Fitters write a paper circuit label for the front of a 54 mm wide breaker. A clear flap must keep it clean and swing down by at least 90 degrees to change it. Sizes are from the hinge axis: x forward, y up, z from the middle.

- Two pivots on the case, 1.3 mm in diameter and 0.7 high, point outward from faces at z ±25.6. The recesses around them reach 2.2 behind the axis and 3.1 above it.
- A conical pip on each face, at x 0.6, y 2.2, is 1.4 wide and 0.4 high. It should hold the flap shut.
- The label lies on a flat face at x 1.4.
- The handle's opening begins at y 13.5.
- The nose's lower edge is at y −1.2. The panel opening leaves 1 mm in all beyond the nose's height.
- It is pushed on from the front, and 200,000 are needed a year.

The flap has to be clear and also spring over its pivots, so I mould it in polycarbonate. Acrylic is as clear but more brittle in a snap.

The pane is 1.2 mm thick and 53.6 wide. It stands 0.7 mm off the label face, which leaves room for paper. Rims at both ends and a top edge that leans back close this gap to 0.1 mm against dust. Along the bottom it stays open by 0.7 mm: the middle of the pane bows back into this gap when the flap is fitted, and a ledge would be in its way. A loose paper label would slide out there, so I choose a self-adhesive one, 50 x 10 mm, with removable glue. It stays on the face when the flap swings down, and peels off to be changed.

An ear 1.15 mm thick at each lower corner carries a 1.38 mm hole for the pivot. To fit the flap, the pane bows and each ear moves out by about 0.65 mm. A square back edge, only 0.05 mm off the case, would butt against the side of the 0.7 mm high pivot, and nothing would move the ear out. The inside of each ear therefore has a ramp at that edge, 0.7 mm deep and 0.8 mm long. It starts 0.05 mm above the pivot's tip, and leaves 0.2 mm of full thickness behind the hole.

Each ear also has a notch for the pip, 1.4 wide but set 0.14 mm too far forward. The pip's flank therefore pushes the ear back, and that presses the flap shut without a separate catch.

The lower edge hangs 0.5 mm below the nose. That uses half of the margin in the panel opening.

CAD program (CadQuery, mm):

```python
"""Label window. About its hinge; the label lies in the gap behind the pane."""

import cadquery as cq

PITCH = 27
HALF = PITCH / 2
LABEL_U = 58.6
STEP = 0.2
HINGE = (57.2, 25.2)
HINGE_D = 1.3
EAR_Z = 12.1
WINDOW_LOW = -1.7
WINDOW_PART = 2.3
RAMP_L, RAMP_DEEP = 0.8, 0.7  # inside the back edge of each ear; lifts it over the pivot
EAR_TOP, EAR_PLAY, PIP, PIP_R, PIP_PRESS = 2.8, 0.04, (0.6, 2.2), 0.7, 0.14  # the ears ride on the pips' flanks, which press the window shut


def round_corner(body, x, y, r):
    """The body with its edge along z at (x, y) rounded."""
    return body.edges("|Z").edges(cq.selectors.NearestToPointSelector((x, y, 0))).fillet(r)


def slab(points, z0, z1):
    return cq.Workplane("XY", origin=(0, 0, z0)).polyline(points).close().extrude(z1 - z0)


def window_holes():
    """In each ear, the hole for the pivot and the notch for the pip."""
    return (
        cq.Workplane("XY", origin=(0, 0, HALF + EAR_Z))
        .circle(HINGE_D / 2 + EAR_PLAY)
        .moveTo(PIP[0] + PIP_PRESS, PIP[1] + 0.5)
        .slot2D(1 + 2 * PIP_R, 2 * PIP_R, 90)
        .extrude(PITCH + 1 - HALF - EAR_Z)
        .mirror("XY", union=True)
    )


face, edge = LABEL_U - HINGE[0] + 0.1, PITCH - STEP

window = slab([(face, 12.1), (face, 11.2), (2.1, 10), (2.1, -0.6), (1.8, WINDOW_LOW),
               (3.7, WINDOW_LOW), (3.7, 0.3), (3.3, 0.7), (3.3, 10.2), (WINDOW_PART, 12.1)], -edge, edge)
for x, y, r in ((3.7, WINDOW_LOW, 0.5), (3.7, 0.3, 0.3), (3.3, 10.2, 0.8)):
    window = round_corner(window, x, y, r)

end = slab([(face, 11.3), (face, 1), (2.5, 1), (2.5, 11.3)], edge - 1.1, edge)

ear = slab([(-1.7, WINDOW_LOW), (2.5, WINDOW_LOW), (2.5, EAR_TOP + 0.1), (-1.7, EAR_TOP)], HALF + EAR_Z + 0.05, edge)
ear = round_corner(ear, -1.7, WINDOW_LOW, 1.6)
ear = round_corner(ear, -1.7, EAR_TOP, 1.4)

# the ramp, drawn in x and z and reaching past the ear on all sides
back, inside = -1.7, HALF + EAR_Z + 0.05
ramp = [(back - RAMP_L, inside + 2 * RAMP_DEEP), (back + 2 * RAMP_L, inside - RAMP_DEEP), (back - RAMP_L, inside - RAMP_DEEP)]
ear = ear.cut(cq.Workplane("XZ").polyline(ramp).close().extrude(4, both=True))

for part in (end, ear):
    window = window.union(part).union(part.mirror("XY"))

result = window.cut(window_holes())
```
